- Carries the rear eye of a balancing cylinder on one side of an iron post.
- Datum: the post's outer face, distances inward along the pin.
- Post: 50 H7 bore, 129 mm long, open at both ends.
- Eye: starts at 133 mm, with a 52 mm hole toward the post; the far side is open, 62 mm wide. Its spherical bearing has a 40 mm bore and a 28 mm wide inner ring, centred at 181.
- The inner ring must be held both ways but slide on by hand.
- Load: up to 38 kN across the pin, always from the cylinder's pull; the eye rocks a little.
- The pin must not turn or creep in the post. It is fitted from the outer side with the cylinder in place, and there is no large press.
- Quantity: 1,500 a year.

A pin held on one side only bends most where it leaves the post. The load acts 181 − 129 = 52 mm out, so the moment is 38 kN × 52 mm = 1.98 kN·m, and a 50 mm section sees 161 MPa. That suits 42CrMo4. The pin keeps this thickness through the eye's 52 mm hole, almost to the bearing.

There it steps down to 39.99 mm, so the bearing slides on against a shoulder at 167, and a circlip at 195 holds it. At the step the stress is about 85 MPa.

In the post the pin is 50.05 mm, tight over the full 129 mm, so it can't turn. Pressing it would take roughly 130 kN, so it is chilled in liquid nitrogen, which shrinks it by about 0.09 mm, and slid in. Dry ice gives only about 0.05 mm, and the pin could jam halfway. The 64 mm head sets its depth. Press seat and bearing seat are turned in one chucking against a centre, which keeps them in line.

CAD program (CadQuery, mm):

```python
"""Pivot pin."""

import cadquery as cq

BALANCE_Y = -240
POST_Y = -375
POST_T = 48
SLIDE_PLAY = 0.01  # comes off a shaft (h6) where a hub or a floating bearing slides on
REAR_PIN_D = 50
PIVOT_BEARING = {"bore": 40, "width": 22, "proud": 3}  # `proud`: the inner ring stands out so far on each side
SHAFT_GROOVE = (37.5, 1.85)


def grooved(r, z, width, root):
    return [(r, z), (root, z), (root, z + width), (r, z + width)]


REAR_PIN_STEP, REAR_PIN_CLIP = (
    BALANCE_Y + s * (PIVOT_BEARING["width"] / 2 + PIVOT_BEARING["proud"]) - (POST_Y - POST_T + 2) for s in (-1, 1)
)
REAR_RUN = (PIVOT_BEARING["bore"] - SLIDE_PLAY) / 2
REAR_PIN_GROOVE = REAR_PIN_CLIP, SHAFT_GROOVE[1], SHAFT_GROOVE[0] / 2
REAR_PIN_PROFILE = [
    (0, -6),
    (31, -6),
    (32, -5),
    (32, 0),
    (REAR_PIN_D / 2 + 0.025, 0),
    (REAR_PIN_D / 2 + 0.025, 129),
    (REAR_PIN_D / 2 - 0.02, 131),
    (REAR_PIN_D / 2 - 0.02, REAR_PIN_STEP - 3),
    (REAR_PIN_D / 2 - 2.5, REAR_PIN_STEP),
    (REAR_RUN, REAR_PIN_STEP),
    *grooved(REAR_RUN, *REAR_PIN_GROOVE),
    (REAR_RUN, REAR_PIN_CLIP + 6),
    (REAR_RUN - 1, REAR_PIN_CLIP + 8),
    (0, REAR_PIN_CLIP + 8),
]

result = cq.Workplane("XZ").polyline(REAR_PIN_PROFILE).close().revolve(360, (0, 0, 0), (0, 1, 0))
```
